Needed: a panel that closes the side of a machine stand against knees, splashes and wet substrate.

- It lies on the outer faces of two slotted uprights. Each is 40 mm wide, their centre lines are 660 mm apart, and they take M6 nuts anywhere along their height.
- The opening between the runner below and the beam above is 414 mm high. The slots of both must stay free, and gaps of up to 8 mm are allowed.
- On one side of the machine a control box hangs 10 mm outside the uprights' faces. Panel and fixings must stay within 9 mm.
- A push of 100 N in the middle may bow it by 20 mm at most.
- It comes off with a hand key, on that side once the box is off.
- The shed is damp.
- Quantity: 240 a year.

A flat sheet does this job without a fold. It is laser-cut from DC01 steel and powder-coated against the damp.

The size is 684 x 404 mm. That reaches 12 mm past the screws on each side and leaves 10 mm of the 414 mm opening free in all, so runner and beam keep their slots. Four 6.6 mm holes lie at 660 x 330 mm, on the uprights' centre lines. The corners have a 5 mm radius.

Stiffness sets the thickness. Taken as a beam over 660 mm, a 2 mm sheet bows about 11 mm under 100 N. A 1 mm sheet would bow eight times as much by the same sum and fail the 20 mm limit. With M6 button heads of 3.3 mm the panel stands out 5.3 mm, inside the 9 mm allowed. It weighs 4.3 kg, so one person can hold it in place.

The part in CadQuery (millimetres):

```python
"""Side panel."""

import cadquery as cq

LENGTH = 1500
PROFILE = 40
LEG_Y = 400
PANEL_T = 2
SIDE_PANEL = (684, 404)
SIDE_PANEL_SCREWS = (LENGTH - 2 * LEG_Y - PROFILE, 330)
CLEARANCE = {3: 3.4, 4: 4.5, 5: 5.5, 6: 6.6, 8: 9, 12: 13.5}

result = (
    cq.Workplane("XY")
    .rect(*SIDE_PANEL)
    .extrude(PANEL_T)
    .edges("|Z")
    .fillet(5)
    .faces(">Z")
    .workplane(origin=(0, 0, PANEL_T))
    .rarray(*SIDE_PANEL_SCREWS, 2, 2)
    .hole(CLEARANCE[6])
)
```
